Air filter and regulator, about half a kilogram, hang on a flat bracket under one ear of a ceiling-hung robot. A counterpart on top of the ear holds the bracket through a lifting slot, with no new holes in the casting. The datum is the slot's centre on the ear's top face.

- Slot: 30 x 26 with 7 mm corners, through an ear 20 thick.
- Bracket: 5 thick, under the ear, with two 6.6 mm holes 14 apart along the slot's long side, for M6 x 30 screws from below.
- The robot's frame lies 14 mm above the ear.
- A round mounting pad stands beside it; its edge is 16 mm from the slot's centre, across the slot.
- It comes off when the slot is needed for lifting.
- 200 a year.

The clamp has to span the slot, stay under the frame and miss the pad. A block 42 x 30 x 9 bears 6 mm on the ear at each end of the slot and 2 mm along each side. It clears the frame by 5 and the pad by 1.

A tongue, 29 x 25 and 4 deep with the slot's corner radius, drops into the slot with half a millimetre of play all round. It keeps the clamp from turning while a fitter drives both screws from below.

The block is only 9 high so that the clamp can come off while the robot hangs from its frame: the tongue is 4 deep, and a block of 12 would leave only 2 mm to lift it. Nor could that one go in after the robot has been lifted by this slot, for it would be 16 high in all and the gap is 14. At 9 the clamp lifts by 5, so the tongue clears the ear by 1 and slides out away from the pad. The fitter must hold it down by its edge until both screws have caught, or a screw can push the tongue out of the slot.

The two M6 threads run through block and tongue. After 5 mm of bracket and 16 of open slot, a 30 mm screw has 9 mm left in the thread, one and a half diameters, which is ample for half a kilogram. It is milled from 6061 flat bar, tongue first.

The model, in CadQuery:

```python
"""Bracket clamp. Lies on the ear, beside the mount pad and lower than it, with its tongue in a lifting slot."""

import cadquery as cq

EAR_SLOT = (30, 26, 7)
CORNER = 5
CLAMP = (42, 30, 9)  # with its tongue it is 13 high, and passes the 14 between ear and frame
CLAMP_TONGUE = 4
CLAMP_PITCH = 14
TONGUE = (EAR_SLOT[0] - 1, EAR_SLOT[1] - 1, EAR_SLOT[2])

tongue = (
    cq.Workplane("XY")
    .rect(*TONGUE[:2])
    .extrude(-CLAMP_TONGUE)
    .edges("|Z")
    .fillet(TONGUE[2])
)

result = (
    cq.Workplane("XY")
    .rect(*CLAMP[:2])
    .extrude(CLAMP[2])
    .edges("|Z")
    .fillet(CORNER)
    .union(tongue)
    .faces(">Z")
    .workplane(origin=(0, 0, 0))
    .rarray(CLAMP_PITCH, 1, 2, 1)
    .hole(6)
)
```
